- Reaches inward from a walking robot's foot so that the robot can stand on that foot alone.
- Datum: the foot's outer face; y runs inward, and the underside is level with the sole.
- Foot: a slot 12.1 mm wide and 8 mm deep, from y 0 to 27. M3 threads above it at y 6 and 21, 1.5 mm to one side of the middle.
- Floor contact at y 98: a round force film, 7.6 mm across and 0.3 mm thick, above a rubber puck that needs 0.4 mm more. Its sleeve, 6 × 5 × 2.3 mm, begins 8 mm nearer the foot. Two 1.2 mm wires run from there to y 0. The puck stands on a 1 mm rubber pad, which is bonded to the bar's underside round the pocket, from y 76 to 104.
- Room: the other ankle's sensor begins at y 109. The other foot's bar lies alongside, 24 mm between centrelines with the feet abreast, and 20 mm when the left foot lands 44 mm ahead.
- Load: 10.3 N upward at the contact.
- Four a year.

With the contact at y 98, a round end of 6 mm radius finishes the bar at 104 mm and leaves 5 mm to the other ankle. The bar is 12 mm wide to fill the slot, which also leaves 12 mm between the two bars with the feet abreast, and 8 mm when the left foot lands ahead. Its 8 mm height fills the slot and keeps 5 mm of metal over the deepest pocket.

At the foot's inner face the load gives 10.3 × 71 = 730 N mm. With the wire groove cut out, the section has 112 mm³, so 6.5 MPa. The tip bends about 0.04 mm, so the contact stays level with the sole.

I mill it from 6061-T6, with all features from below. The film's seat is 0.7 mm deep and the sleeve's room 3 mm, so the film lies flat. A groove 2 mm wide runs 4 mm off the middle, clear of the countersinks on the other side. The outer screw holds about 32 N.

CAD program (FreeCAD, mm):

```python
"""Foot bar. Runs along y from the foot's outer face; its underside is z = 0. On one leg its end carries two thirds of the weight, through a pad and a sensor."""

import FreeCAD as App
import Part
from FreeCAD import Vector

M3_CLEAR, M3_SINK = 3.4, 6.72  # clearance hole, ISO 10642 head
PUCK_T = 0.5
PUCK_PRESS = 0.1
SENSOR_T = 0.3
SLEEVE_W = 6
SENSOR_SEAT_D, SENSOR_SEAT = 9, SENSOR_T + PUCK_T - PUCK_PRESS  # its seat, across and deep
TAIL_WAY, ROOM_DEPTH = SLEEVE_W + 1, 3  # film, tail and sleeve lie flat in the pocket; only the wires bend
ROOM_START, ROOM_END = 9, 16  # middle of the film to the centres of the room's ends
STAY_L, STAY_W, STAY_H = 104, 12, 8  # the foot bar; it lies flush with the sole
STAY_SCREWS = (6, 21)
STAY_SCREW_X = 1.5  # they stand so far off the bar's middle, beside the lead's groove
TIP_Y = STAY_L - STAY_W / 2  # middle of the bar's round end, and of the film
GROOVE_W, GROOVE_X, GROOVE_BEND = 2, -4, 66  # its lead is bedded in silicone in this groove, which turns there toward the sensor's room


def countersunk(clear, sink):
    """A screw hole up through the bar, its head at z = 0."""
    hole = Part.makeCylinder(clear / 2, STAY_H)
    return hole.fuse(Part.makeCone(sink / 2, clear / 2, (sink - clear) / 2))


def slot(start, end, width, height):
    """A round-ended slot between the centres of its ends, up from z = 0."""
    start, end = Vector(*start, 0), Vector(*end, 0)
    along = (end - start).normalize() * (width / 2)
    across = Vector(-along.y, along.x, 0)
    wire = Part.Wire([
        Part.LineSegment(start - across, end - across).toShape(),
        Part.Arc(end - across, end + along, end + across).toShape(),
        Part.LineSegment(end + across, start + across).toShape(),
        Part.Arc(start + across, start - along, start - across).toShape(),
    ])
    return Part.Face(wire).extrude(Vector(0, 0, height))


def sensor_pocket(length):
    """A force sensor lies flat in it, over the sole, z = 0: a round seat, a way for its tail toward +y, and a deeper room for its sleeve."""
    seat = Part.makeCylinder(SENSOR_SEAT_D / 2, SENSOR_SEAT)
    way = Part.makeBox(TAIL_WAY, ROOM_START, SENSOR_SEAT, Vector(-TAIL_WAY / 2, 0, 0))
    room = slot((0, ROOM_START), (0, length), TAIL_WAY, ROOM_DEPTH)
    return seat.multiFuse([way, room])


GROOVE = [(GROOVE_X, 0), (GROOVE_X, GROOVE_BEND), (0, TIP_Y - ROOM_END)]

bar = Part.makeBox(STAY_W, TIP_Y, STAY_H, Vector(-STAY_W / 2, 0, 0))
bar = bar.fuse(Part.makeCylinder(STAY_W / 2, STAY_H, Vector(0, TIP_Y, 0))).removeSplitter()

place = App.Placement(Vector(0, TIP_Y, 0), App.Rotation(Vector(0, 0, 1), 180))
bar = bar.cut(sensor_pocket(ROOM_END).transformed(place.toMatrix()))

for start, end in zip(GROOVE, GROOVE[1:]):
    bar = bar.cut(slot(start, end, GROOVE_W, ROOM_DEPTH))

for y in STAY_SCREWS:
    bar = bar.cut(countersunk(M3_CLEAR, M3_SINK).translated(Vector(STAY_SCREW_X, y, 0)))

result = bar.removeSplitter()
Part.show(result)
```
